The head of a pipetting channel needs a cover over its drives and circuit board. Users also hold the head by it when they take it off.

Datum: pipette axis, y to the rear, z = 0 at the head's underside.

- Chassis: front face at y 13.5, 17.5 mm wide and 202 mm high, with M1.6 threads at x ±6.8 and z 12.5, 45 and 192.5. Shoulder screws are used, shoulder 2 mm across and 1.5 mm long.
- To be covered: blocks 6.9 mm wide, and 6.6 mm in front of y -4.2, reaching forward to y -20.8; a 10 mm motor upright at y 7.5, z 145 to 181; a drive block 9.6 mm wide behind y 6.3, z 137 to 143.5; a 9.6 mm gear at y 7.5, z 133.4 to 136.4.
- The nose leaves at the bottom and a push button fills the top; both ends stay open.
- Neighbouring heads stand at 18 mm pitch.
- 15 to 35 °C, on an aluminium chassis.
- 300 a year, for several years.

The cover is a deep, narrow shell with thin walls, awkward to mill, and several years at 300 pay for a simple mould. PC-ABS is tough enough to be handled.

The shell opens to the rear and the mould pulls along y, so no slides are needed. The blade is 9.2 mm wide in front with 1.2 mm side walls and 0.55° of draft, which just clears the blocks. A blister bulges over the motor. The lower edge leans 3°, so that core and cavity shut on a slope instead of rubbing.

The front wall is 1.56 mm thick, because a ribbed finger grip is sunk 0.35 mm into it.

A flange 17.5 mm wide and 1.4 mm thick takes the screws, whose shoulders keep the clamping force off the plastic. They are 0.1 mm longer than the flange is thick. At 1.5 mm, the shoulders' own length, a flange moulded 0.05 mm too thick would be clamped after all and could not slide under the top pair; at 1.4 mm such a flange still has 0.05 mm of play. The top pair stands in slots with 0.4 mm each way: over 180 mm and 20 K, PC-ABS grows about 0.2 mm more than aluminium.

CAD program (build123d, mm):

```python
"""Housing."""

import math
from dataclasses import dataclass
from build123d import *

X, Y, Z = Vector(1, 0, 0), Vector(0, 1, 0), Vector(0, 0, 1)
CUT = Mode.SUBTRACT
PITCH = {1.6: 0.35, 2: 0.4, 2.5: 0.45, 3: 0.5, 4: 0.7, 5: 0.8, 6: 1, 8: 1.25}  # ISO 261 coarse


@dataclass(frozen=True)
class Drilled:
    """A hole from its mouth along a direction. kind: drill, flat (flat bottom), ream or tap; floor: tapped after a flat drill."""

    at: tuple
    along: Vector
    d: float
    depth: float
    kind: str = "drill"
    through: bool = False
    cbore: tuple = (0, 0)
    sink: float = 0
    fine: float = 0
    floor: bool = False

    @property
    def pitch(self):
        return self.fine or PITCH[self.d]

    @property
    def core(self):
        """Size of the drill that goes first."""
        return round(self.d - self.pitch, 2) if self.kind == "tap" else round(self.d - 0.2, 1) if self.kind == "ream" else self.d

    @property
    def core_depth(self):
        return self.depth + (0 if self.through else 1.75 * self.pitch if self.kind == "tap" else 0.6 if self.kind == "ream" else 0)

    @property
    def seat(self):
        """Where the head of a screw in this hole bears."""
        return facing(Vector(self.at) + self.along * self.cbore[1], -self.along)


def facing(at, way):
    """A place whose z points the given way."""
    return Location(Plane(Vector(at), x_dir=Y if abs(way.X) > 0.9 else X, z_dir=way))


def sketch_plane(axis, level):
    """Sketches across X are drawn in (y, z), across Y in (x, z), across Z in (x, y)."""
    return {"X": Plane.YZ.offset(level), "Y": Plane.XZ.offset(-level), "Z": Plane.XY.offset(level)}[axis]


def outline(corners, plane=Plane.XY):
    """A sketch through corners (u, v) or (u, v, radius)."""
    with BuildSketch(plane) as sketch:
        Polygon(*[c[:2] for c in corners], align=None)
        for u, v, radius in (c for c in corners if len(c) == 3):
            fillet(sketch.vertices().sort_by_distance((u, v, 0))[0], radius)
    return sketch.sketch


def rectangle(u0, u1, v0, v1, radius=0):
    return [(u, v, radius) if radius else (u, v) for u, v in ((u0, v0), (u1, v0), (u1, v1), (u0, v1))]


def mirrored(half):
    """The corners of an outline that is symmetric about u = 0."""
    return half + [(-c[0], *c[1:]) for c in reversed(half) if c[0]]


def pad(axis, corners, start, end, mode=Mode.ADD):
    """Extrudes an outline along an axis, from one level to another."""
    extrude(outline(corners, sketch_plane(axis, start)), end - start, dir={"X": X, "Y": Y, "Z": Z}[axis], mode=mode)


def slot(axis, one, other, width, start, end):
    """Cuts a slot with round ends between two centres."""
    with BuildSketch(sketch_plane(axis, start)) as sketch:
        SlotCenterPoint((Vector(one) + Vector(other)) / 2, other, width)
    extrude(sketch.sketch, end - start, dir={"X": X, "Y": Y, "Z": Z}[axis], mode=CUT)


def hollow(at, along, section):
    """Cuts a round hollow of (diameter, depth) from its mouth along a direction."""
    plane = Plane(facing(at, along) * Plane.XZ.location)
    revolve(outline([(d / 2, z) for d, z in section], plane), Axis(at, along), mode=CUT)


def drill(holes):
    """Cuts holes, each with its counterbore or countersink and the drill's point."""
    for hole in holes:
        wide, deep = hole.cbore
        mouth = [(wide, 0), (wide, deep), (hole.d, deep)] if wide else [(hole.sink, 0), (hole.d, (hole.sink - hole.d) / 2)] if hole.sink else [(hole.d, 0)]
        below = [(hole.core, hole.depth), (hole.core, hole.core_depth)] if hole.core_depth > hole.depth else []
        point = 0 if hole.through or hole.floor or hole.kind == "flat" else 0.3 * hole.core
        hollow(hole.at, hole.along, [(0, 0), *mouth, (hole.d, hole.depth), *below, (0, hole.core_depth + point)])


HALF = 8.75  # channels stand at 18 pitch
HEAD_H = 202
HEAD_FRONT = -22.5
STEP_Y = 12.1  # leaves the flange 0.1 thinner than the screws' shoulders are long
FACE_Y = 13.5
BLADE, BLADE_DRAFT, SKIN, BROW_Z = 4.6, 0.55, 1.2, 197  # half width at the front
BLISTER_R, BLISTER_Z = 6.4, (131.5, 184)
FOOT_LEAN = 3  # the housing's lower edge leans, so that the core shuts on the cavity there
GRIP_Z, GRIP_W, GRIP_DEEP = (5.5, 37), 6.6, 0.35
HOUSING_SCREWS = [(side * 6.8, z) for z in (12.5, 45, 192.5) for side in (-1, 1)]
SHOULDER_D, HOUSING_GIVE = 2, 0.4  # their shoulders seat on the chassis and spare the flange; the top pair stands in slots
MODULE = 0.3
SCREW_TEETH = 20
MOTOR_TEETH = 30
PISTON_MOTOR_Y = MODULE * (SCREW_TEETH + MOTOR_TEETH) / 2
FOOT_SLOPE = -math.tan(math.radians(FOOT_LEAN))
HOUSING_SIDE = [(HEAD_FRONT, HEAD_FRONT * FOOT_SLOPE, 0.3), (FACE_Y, FACE_Y * FOOT_SLOPE), (FACE_Y, HEAD_H), (HEAD_FRONT, BROW_Z, 0.3)]
HOUSING_HOLES = [Drilled((x, STEP_Y, z), Y, SHOULDER_D + 0.2, FACE_Y - STEP_Y, through=True) for x, z in HOUSING_SCREWS[:-2]]


def blade_shape(inset, rear):
    """The blade with the blister over the piston motor, so much inside the housing's outer skin."""
    lean = math.tan(math.radians(BLADE_DRAFT))
    half, front, r = BLADE - inset, HEAD_FRONT + 1.3 * inset, BLISTER_R - inset
    low, high = BLISTER_Z[0] + inset, BLISTER_Z[1] - inset
    with BuildPart() as blister:
        pad("Z", mirrored([(r - 0.06, PISTON_MOTOR_Y - r, r - 0.1), (r - 0.06 + (rear - PISTON_MOTOR_Y + r) * lean, rear)]), low - 1, high + 1)
        pad("X", [(0, low + 0.4), (rear, low), (rear, high), (0, high - 0.4)], -HALF, HALF, Mode.INTERSECT)
        ends = blister.faces().sort_by(Axis.Z)
        fillet([edge for edge in ends[0].edges() + ends[-1].edges() if edge.center().Y < rear - 0.1], 0.5)
    with BuildPart() as blade:
        pad("Z", mirrored([(half, front, 1.3 - 0.8 * inset), (half + (rear - front) * lean, rear)]), -1, HEAD_H + 1)
        flanks = blade.faces().filter_by(GeomType.PLANE).sort_by(Axis.X)
        add(blister.part)
        on_flank = lambda edge: any(all(flank.distance_to(edge @ t) < 0.01 for t in (0, 0.5, 1)) for flank in (flanks[0], flanks[-1]))
        fillet([edge for edge in blade.edges() if on_flank(edge) and 0 < edge.center().Y < rear - 0.1 and low <= edge.center().Z <= high], (SKIN + inset) / 2)  # blends the blister into the blade
    return blade.part


with BuildPart() as housing:
    add(blade_shape(0, STEP_Y))
    pad("Z", mirrored([(HALF - 0.05, STEP_Y, 0.4), (HALF, FACE_Y)]), -1, HEAD_H + 1)
    on_flange = housing.edges().filter_by_position(Axis.Y, STEP_Y - 0.01, STEP_Y + 0.01)
    fillet([edge for edge in on_flange if abs(edge.center().X) < BLISTER_R + 0.5 and 0 < edge.center().Z < HEAD_H], 0.3)
    pad("X", HOUSING_SIDE, -HALF - 1, HALF + 1, Mode.INTERSECT)
    add(blade_shape(SKIN, FACE_Y), mode=CUT)
    pad("Y", rectangle(-GRIP_W / 2, GRIP_W / 2, *GRIP_Z, 0.5), HEAD_FRONT - 1, HEAD_FRONT + GRIP_DEEP, CUT)
    for x in (-1.8, 0, 1.8):
        pad("Y", rectangle(x - 0.45, x + 0.45, GRIP_Z[0] + 1.2, GRIP_Z[1] - 1.2), HEAD_FRONT + 0.1, HEAD_FRONT + GRIP_DEEP)
    drill(HOUSING_HOLES)
    for x, z in HOUSING_SCREWS[-2:]:
        slot("Y", (x, z - HOUSING_GIVE), (x, z + HOUSING_GIVE), SHOULDER_D + 0.2, STEP_Y, FACE_Y)

result = housing.part
```
